An oil-filled voltage stabilizer of 340 kg is lifted from a spreader frame by four upright slings, and any two must carry everything: 340 × 9.81 / 2 = 1,670 N each, taken as 1,900 N because a cabinet hangs on the front. Design the lifting point, four per machine and 800 a year, that sits on the tank's 3 mm steel side wall, 52 mm from its end, directly under a rim 25 mm wide and 5 mm thick. The sling eye, up to 16 mm thick, has to go on by hand without tools, stay on when the sling goes slack for a moment, and rise clear of the cover, which ends 25 mm from the wall; nothing may stand out more than 100 mm from the wall, indoors at up to 40 °C.

The sling has to hook on from below and pull straight up, so the part is a flat hook whose bill arches over and points down. It is laser-cut from 8 mm S235, tumbled, welded on and painted; a flat profile needs no bending.

The throat is 18 mm wide for the 16 mm eye. Its middle is 46 mm from the wall, so its near side is 12 mm outside the cover's edge. The bill's tip hangs 30 mm below the throat's crown, and a slack eye must drop that far before it can slip off.

The arch is 17 mm wide. Where it leaves the back, the pull is 13 mm off its middle: 1,900 × 13 / (8 × 17² / 6) = 64 MPa in plain bending, and more at the inside of the curve.

The back is 87 mm high to spread the couple on the thin wall. Without help from the rim, the weld's ends see 1,900 × 46 / (87² / 6) = 69 N per mm. These welds are to be proof-loaded.

The model, in CadQuery:

```python
"""Lifting hook. Its back lies under the rim; the bill arches up beside it."""

import math

import cadquery as cq

HOOK_T = 8
HOOK_OUT = 72
HOOK_H = 87
HOOK_HEEL_R = 32
HOOK_EYE, HOOK_THROAT, HOOK_TIP = (46, -17), 18, 38

(x, z), throat = HOOK_EYE, HOOK_THROAT / 2
arch = HOOK_OUT - x

hook = (
    cq.Workplane("XZ")
    .moveTo(0, 0)
    .lineTo(x - math.sqrt(arch**2 - z**2), 0)
    .threePointArc((x, z + arch), (HOOK_OUT, z))
    .lineTo(HOOK_OUT, -HOOK_TIP)
    .lineTo(x + throat, -HOOK_TIP)
    .lineTo(x + throat, z)
    .threePointArc((x, z + throat), (x - throat, z))
    .lineTo(x - throat, -HOOK_H)
    .lineTo(0, -HOOK_H)
    .close()
    .extrude(HOOK_T / 2, both=True)
)
hook = hook.edges(
    cq.selectors.NearestToPointSelector((x - throat, 0, -HOOK_H))
).fillet(HOOK_HEEL_R)
hook = hook.edges("|Y").filter(lambda e: abs(e.Center().z + HOOK_TIP) < 0.01).fillet(8)

result = hook
```
